Please design the thumb button that switches a wrench's ratchet on and off. It carries a loose blocker, 6.7 mm thick with a 3.6 mm hole, 2.6 mm along a slot through a steel link.

Datum is the link's mid-plane. The slot is 3.7 mm wide. On both faces it lies in a round-ended recess, 9.2 mm wide, whose floor is 5.9 mm from the mid-plane. The link's faces are about 7 mm from it. The thumb works from the front; the back should stay practically flush.

A detent on the blocker asks for about 10 N. The heavy ratchet load stays in the blocker and never reaches the button. The button must slide freely and never fall out, in oil and grit. 50,000 a year.

The load is only a thumb's push, so the steel can be chosen for forming. Soft C10C is cold headed in one piece and chrome plated.

The domed head is 9 mm across, which fits the recess with 0.1 mm a side, and stands about 2.4 mm above the link for the thumb. The stem is 3.5 mm, free in both slot and blocker.

It must be closed from behind without clamping the link. So the stem ends in a shoulder 12 mm below the head, while the recess floors are 11.8 mm apart. An M2.5 washer sits on this shoulder, and the 2.6 mm tail, hollowed to 1.7 mm, is rolled out over it to 4 mm. The shoulder takes the rolling force and fixes 0.2 mm of end play. The rolled rim ends 7 mm from the mid-plane, level with the back of the link.

CAD program (OpenSCAD, mm):

```openscad
/*
Mode button. z = 0 is the underside of the head, 6 mm in front of the link's mid-plane; the stem points to -z.
*/

$fn = 96;
eps = 0.01;

DOME_D = 9;
DOME_H = 2.8;
DOME_RIM = 0.5;
RECESS_Z = 5.9;
STEM_D = 3.5;
STEM_PLAY = 0.1;
// the hollow tail is rolled over an M2.5 washer on the shoulder
STEM_TAIL_D = 2.6;
STEM_HOLLOW = 1.7;
STEM_RIM_D = 4;
STEM_WASHER = [2.7, 6, 0.5];

STEM_L = 2 * (RECESS_Z + STEM_PLAY);
STEM_RIM = STEM_L + STEM_WASHER[2];
STEM_RIM_H = 0.5;
STEM_END = STEM_RIM + STEM_RIM_H;
STEM_RIM_R = 0.4;

// Points of an arc about c, from angle a0 to a1.
function arc(c, r, a0, a1) =
    let (n = ceil($fn * abs(a1 - a0) / 360))
    [for (i = [0:n]) let (a = a0 + (a1 - a0) * i / n) c + r * [cos(a), sin(a)]];

// A round head on z = 0.
module dome(d, height, rim) {
    drop = height - rim;
    r = (pow(d / 2, 2) + pow(drop, 2)) / (2 * drop);
    a = atan2(drop, d / 2);
    rotate_extrude()
        polygon(concat(
            [[0, 0], [d / 2, 0]],
            arc([0, height - r], r, 90 - 2 * a, 90)
        ));
}

module stem() {
    rotate_extrude()
        polygon(concat(
            [
                [0, eps], // reaches into the head
                [STEM_D / 2, eps],
                [STEM_D / 2, -STEM_L],
                [STEM_TAIL_D / 2, -STEM_L],
                [STEM_TAIL_D / 2, -STEM_RIM],
                [STEM_RIM_D / 2, -STEM_RIM]
            ],
            arc([STEM_RIM_D / 2 - STEM_RIM_R, -STEM_END + STEM_RIM_R], STEM_RIM_R, 0, -90),
            arc([STEM_HOLLOW / 2 + STEM_RIM_R, -STEM_END + STEM_RIM_R], STEM_RIM_R, -90, -180),
            [
                [STEM_HOLLOW / 2, -STEM_L - 0.3],
                [0, -STEM_L - 0.3]
            ]
        ));
}

union() {
    dome(DOME_D, DOME_H + 0.6, DOME_RIM + 0.6);
    stem();
}
```
